Behind a frame plate, a steel block travels up and down in a slot and could trap a finger; this part covers it. The slot is 34 mm wide and 145 high, and the block reaches 51 mm behind the plate. A 16 mm cylinder rod comes up to the block from below, 36 mm behind the plate. Measured sideways from the rod's axis, a frame column begins at 56 mm on one side and a mesh guard at 57 mm on the other. The plate can be tapped. The cover carries no load beyond a knock, stands in oil mist, and comes off for service of the rod's joint. 120 are needed each year.

A folded box of 1.52 mm sheet steel is enough for a cover without load, and laser cutting and folding need no tooling of its own. It is 64 mm wide, 196 high and 62 deep, which leaves about 10 mm behind the moving block and covers the slot above and below.

The rod comes in from below, but an open bottom would let in a hand too: it would measure 61 by 60 mm, and the plate's slot begins only 29 mm above it. So a floor is folded in from the back, with a slot for the rod 20 mm wide that runs from the plate's side to 46 mm behind the plate. That leaves 2 mm beside and behind the rod, and the cover still comes off to the back. In front of the rod the floor's slot stays open by 20 by 28 mm, enough for a finger, and the cover can't close that and still come off. The frame plate's designer is therefore asked for a steel angle, screwed to the plate close under the floor, 60 mm wide and reaching 26 mm back, which ends 2 mm short of the rod. The robot must not run without that angle. Just one side has a lip, 20 mm wide, turned outward with two holes for M5 screws. On the other side the column stands only 24 mm away, too close for easy work with a screwdriver. The lip ends 5 mm short of the mesh guard. Powder coating protects the steel.

CAD program (FreeCAD, mm):

```python
"""Balancer hood, drawn lying on its back: z = 0 is its rear face and z = 62 lies on the frame plate; y runs up from its lower edge, and x from the rod's axis toward the column."""

import math

import FreeCAD as App
import Part
from FreeCAD import Vector

UP = Vector(0, 0, 1)


def shifted(spots, x, y):
    return [(u + x, v + y) for u, v in spots]


CLEAR = {3: 3.4, 4: 4.5, 5: 5.5, 6: 6.6, 8: 9, 10: 11, 12: 13.5}
SHEET = 1.52
BALANCER_X = -165
HOOD_W, HOOD_LOW, HOOD_TOP, HOOD_DEPTH, HOOD_LIP = 64, 1320, 1516, 62, 20
HOOD_SCREWS = [(BALANCER_X - HOOD_W / 2 - 11, z) for z in (1400, 1490)]
ROD_BACK, ROD_SLOT_W = 36, 20  # the rod's axis behind the frame plate, and the floor's slot round the 16 mm rod


def outline(corners):
    """A flat face in the XZ plane through the corners (x, z) or (x, z, radius)."""
    points = [Vector(corner[0], 0, corner[1]) for corner in corners]
    edges = []
    first = last = None
    for i, (corner, p) in enumerate(zip(corners, points)):
        radius = corner[2] if len(corner) > 2 else 0
        u = (points[i - 1] - p).normalize()
        v = (points[(i + 1) % len(points)] - p).normalize()
        start, end = p + u * radius, p + v * radius
        if last is None:
            first = start
        else:
            edges.append(Part.LineSegment(last, start).toShape())
        if radius:
            middle = p + (u + v) * (radius * (1 - math.sqrt(0.5)))
            edges.append(Part.Arc(start, middle, end).toShape())
        last = end
    edges.append(Part.LineSegment(last, first).toShape())
    return Part.Face(Part.Wire(edges))


def wall(a, b, height, t, lip=0, r=None):
    """Folds a wall up from the edge a to b of a sheet that lies to its left; a lip turns in at the top, or out if negative."""
    r = r or t
    far = r + t
    inner, outer = [(0, t), (r, t, r)], [(0, 0), (far, 0, far)]
    if lip > 0:
        inner, outer = inner + [(r, height - t, r), (far - lip, height - t)], outer + [(far, height, far), (far - lip, height)]
    elif lip < 0:
        inner, outer = inner + [(r, height, far), (far - lip, height)], outer + [(far, height - t, r), (far - lip, height - t)]
    else:
        inner, outer = inner + [(r, height)], outer + [(far, height)]
    along = Vector(*b) - Vector(*a)
    section = outline([(-t, 0), *outer[1:], *inner[:0:-1], (-t, t)])
    folded = section.extrude(Vector(0, along.Length, 0))
    turn = math.degrees(math.atan2(along.y, along.x)) - 90
    place = App.Placement(Vector(*a), App.Rotation(UP, turn))
    return folded.transformed(place.toMatrix())


x, y, low = HOOD_W / 2 - 2 * SHEET, HOOD_TOP - HOOD_LOW - 2 * SHEET, 2 * SHEET
back = Part.makeBox(2 * x, y - low, SHEET, Vector(-x, low, 0))
hood = back.multiFuse([
    wall((x, low, 0), (x, y, 0), HOOD_DEPTH, SHEET),
    wall((x, y, 0), (-x, y, 0), HOOD_DEPTH, SHEET),
    wall((-x, y, 0), (-x, low, 0), HOOD_DEPTH, SHEET, -HOOD_LIP),
    wall((-x, low, 0), (x, low, 0), HOOD_DEPTH, SHEET),
]).removeSplitter()

# The floor's slot is open toward the plate, so that the cover comes off past the rod
rod_z = HOOD_DEPTH - ROD_BACK
slot = Part.makeBox(ROD_SLOT_W, SHEET + 1, ROD_BACK + 1, Vector(-ROD_SLOT_W / 2, -1, rod_z))
slot = slot.fuse(Part.makeCylinder(ROD_SLOT_W / 2, SHEET + 1, Vector(0, -1, rod_z), Vector(0, 1, 0)))
hood = hood.cut(slot.removeSplitter())

for u, v in shifted(HOOD_SCREWS, -BALANCER_X, -HOOD_LOW):
    hood = hood.cut(Part.makeCylinder(CLEAR[5] / 2, SHEET + 2, Vector(u, v, HOOD_DEPTH - SHEET - 1)))

result = hood.removeSplitter()
Part.show(result)
```
